We need the outer shell of a gas analyser's electronics box, 1,000 a year. Measure back from the front plate's outer face, and up and sideways from the section's centre, seen from the front.

- End plates: 104 × 124 mm, inner faces at 3 and 195.5 mm. Each has six 3.9 mm holes, ±47 mm sideways at heights 0 and ±57 mm.
- Frame with circuit boards inside: reaches 41 mm left, 40 mm right, 55 mm up and 58.5 mm down. Its three M4 posts end 47.5 mm left, at 44 mm back (34.5 mm up) and 151 mm back (34.5 mm up and down).
- Fan: 37.4 mm bore, 150 mm back and 8 mm right, blowing 6.6 m³/h downward to remove 22 W. Fresh air should enter on the right.
- Trimmer: 65 mm back, 8 mm down, set from the right with the box closed.

The room reaches 45 °C.

The two equal end plates call for a constant section, so the shell is extruded in 6063-T6, sawn to 192.5 mm, milled and painted. A casting with 1° of draft would lose 192.5 × tan 1° = 3.4 mm on each side.

The side walls are 4.5 mm thick with 2 mm grooves; top and bottom are 3 mm. The 118 mm inside height leaves 0.5 mm under the frame. Six 2.8 mm ports take tapping screws from both plates. A 1.4 mm slit opens each port inward, so the die's mandrel forms it and no separate core is needed.

The three 4.8 mm holes for the M4 screws lie in grooves, which sink the heads by 2 mm. Six 50 × 3 mm slots on the right give 888 mm², so 6.6 m³/h enters at 2.1 m/s. Seven slots underneath follow the fan's round bore; their 607 mm² passes the air at 3.0 m/s. A 5 mm hole reaches the trimmer.

The model, in CadQuery:

```python
"""Housing.

x runs right, y up and z forward, from the section's centre at the front plate's outer face.
In the constants' names X runs forward, Y right and Z up.
"""

import cadquery as cq

BOX_L = 197
BOX_W = 104
BOX_H = 124
BOX_ROUND = 2
FRONT_T, REAR_T = 3, 1.5
INNER_W, INNER_H, BOSS_D, PORT_HOLE, PORT_SLIT = 95, 118, 5.8, 2.8, 1.4
RIB_H, RIB_DRAFT, RIB_TIP, RIB_ROOT, BEAD_Z, BEAD_R = 2, 0.4, 1, 0.4, 42.6, 0.7
SIDE_SCREW_Z = 34.5
GROOVES = ((0, 26), (17.8, 4.4), (24.8, 4.4), (SIDE_SCREW_Z, 9.8))  # height over the middle, width
SIDE_SCREWS = ((-151, SIDE_SCREW_Z), (-44, SIDE_SCREW_Z), (-151, -SIDE_SCREW_Z))
END_SCREW_Y = 47
END_SCREW_Z = 57
END_SCREWS = [(y, z) for y in (-END_SCREW_Y, END_SCREW_Y) for z in (-END_SCREW_Z, 0, END_SCREW_Z)]
M4_HOLE = 4.8
SIDE_BOARD_X = -115
FAN_X = -150
FAN_Y = 8
VENT_W, VENT_PITCH, OUTLETS, INLET_L = 3, 5, (20, 30, 35, 37, 35, 30, 20), 50  # slots under the fan and in the far side
INLETS = [(x, z) for x in (-120, -60) for z in (-SIDE_SCREW_Z, 8, SIDE_SCREW_Z)]
TRIMMER_AT, TRIMMER_HOLE = (-50, -8), 5  # the RF is tuned through the far side
HOUSING_L = BOX_L - FRONT_T - REAR_T


def housing_profile():
    front = cq.Workplane("XY", origin=(0, 0, -FRONT_T))
    body = front.rect(BOX_W, BOX_H).extrude(-HOUSING_L).edges("|Z").fillet(BOX_ROUND)
    face, floor = BOX_W / 2, BOX_W / 2 - RIB_H
    for z, width in {(s * z, width) for z, width in GROOVES for s in (-1, 1)}:
        for side in (-1, 1):
            groove = front.polyline([
                (side * face, z - width / 2),
                (side * face, z + width / 2),
                (side * floor, z + width / 2 - RIB_DRAFT),
                (side * floor, z + RIB_DRAFT - width / 2),
            ]).close().extrude(-HOUSING_L)
            body = body.cut(groove)
    body = (
        body.edges("|Z")
        .filter(lambda e: abs(e.Center().x) > face - 0.01 and abs(e.Center().y) < BEAD_Z)
        .fillet(RIB_TIP)
    )
    body = (
        body.edges("|Z")
        .filter(lambda e: abs(e.Center().x) < floor + 0.01 and abs(e.Center().y) < BEAD_Z)
        .fillet(RIB_ROOT)
    )
    body = body.cut(front.rarray(BOX_W, 2 * BEAD_Z, 2, 2).circle(BEAD_R).extrude(-HOUSING_L))
    body = body.cut(front.rect(INNER_W, INNER_H).extrude(-HOUSING_L))
    for y, z in END_SCREWS:  # screw ports, open toward the middle
        port = cq.Workplane(cq.Plane(origin=(y, z, -FRONT_T), xDir=(-y, -z, 0), normal=(0, 0, 1)))
        body = (
            body.union(port.circle(BOSS_D / 2).extrude(-HOUSING_L))
            .cut(port.circle(PORT_HOLE / 2).extrude(-HOUSING_L))
            .cut(port.moveTo(BOSS_D / 2, 0).rect(BOSS_D, PORT_SLIT).extrude(-HOUSING_L))
        )
    return body


wall = (BOX_W - INNER_W) / 2
near_side = cq.Workplane("ZY", origin=(-INNER_W / 2, 0, 0))
far_side = cq.Workplane("ZY", origin=(BOX_W / 2, 0, 0))
bottom = cq.Workplane("ZX", origin=(0, -BOX_H / 2, 0))

housing = (
    housing_profile()
    .cut(near_side.pushPoints(SIDE_SCREWS).circle(M4_HOLE / 2).extrude(wall))
    .cut(far_side.pushPoints(INLETS).slot2D(INLET_L, VENT_W).extrude(wall))
    .cut(
        far_side.pushPoints([(SIDE_BOARD_X - TRIMMER_AT[0], TRIMMER_AT[1])])
        .circle(TRIMMER_HOLE / 2)
        .extrude(wall)
    )
)
for k, length in enumerate(OUTLETS, -(len(OUTLETS) // 2)):
    housing = housing.cut(
        bottom.pushPoints([(FAN_X, FAN_Y + k * VENT_PITCH)]).slot2D(length, VENT_W).extrude(wall)
    )

result = housing
```
